A gland nut on a hand valve is tightened just enough to seal the stem, then has to stay at that setting while the stem is turned for years. Design what locks it.

Heights run along the stem from the middle of the valve's block. The bonnet has an external M16 x 1.5 thread from 13.5 mm up to 30 mm. The gland nut is on the same thread, with its lower face at 19.5 mm and a 19 mm hexagon. As the packing wears, that nut is screwed down by at least 1.5 mm, and your part must be able to make way. The operator has one size of spanner, 19 mm, and works in room air. The stem takes 1 N m by hand. We need 300 a year.

A thin nut jammed against the gland nut from below does it. It can be set anywhere on the thread and needs no extra piece.

There are 6 mm of thread between its lower end and the gland nut. I make the locknut 4 mm thick, so 2 mm stay free for following up the packing. Four millimetres hold more than two and a half turns of thread, enough to jam against a nut that sees only friction from a 1 N m stem.

It is 19 mm across flats, to suit the one spanner, and leaves 1.5 mm of wall at the flats. It is sawn from 304 hexagon bar, faced, chamfered at the corners and tapped right through, so it works either way up.

The model, in FreeCAD:

```python
"""Locknut. Heights here run up from its lower face, which sits 15.5 mm above the middle of the valve's block."""

import math
import FreeCAD as App
import Part
from FreeCAD import Vector

EDGE = 0.3  # broken edges
PLAY = 0.1  # chamfer on the bore's rims, and margin of the turned shape over the corners
BONNET_D = 16
NUT_AF = 19
LOCKNUT_L = 4


def turned(*points):
    """Revolves (diameter, height) points about the Z axis."""
    outline = [(0, points[0][1]), *[(d / 2, z) for d, z in points], (0, points[-1][1])]
    wire = Part.makePolygon([Vector(r, 0, z) for r, z in outline + outline[:1]])
    return Part.Face(wire).revolve(Vector(0, 0, 0), Vector(0, 0, 1), 360)


def hexagon(af, start, end):
    """A hexagon with its corners chamfered at 30 degrees."""
    face, corners = af - 2 * EDGE, af / math.cos(math.radians(30))
    rise = (corners - face) / 2 * math.tan(math.radians(30))
    angles = [math.radians(60 * i) for i in range(6)]
    points = [Vector(corners / 2 * math.cos(a), corners / 2 * math.sin(a), start) for a in angles]
    prism = Part.Face(Part.makePolygon(points + points[:1])).extrude(Vector(0, 0, end - start))
    return prism.common(turned((face, start), (corners + PLAY, start + rise), (corners + PLAY, end - rise), (face, end)))


def rims(piece, *places):
    """The round edges at these (diameter, height) places."""
    circles = [e for e in piece.Edges if isinstance(e.Curve, Part.Circle)]
    return [e for e in circles for d, z in places
            if abs(2 * e.Curve.Radius - d) + (e.Curve.Center - Vector(0, 0, z)).Length < 0.001]


nut = hexagon(NUT_AF, 0, LOCKNUT_L)
nut = nut.cut(Part.makeCylinder(BONNET_D / 2, LOCKNUT_L))
nut = nut.makeChamfer(PLAY, rims(nut, (BONNET_D, 0), (BONNET_D, LOCKNUT_L)))

result = nut
Part.show(result)
```
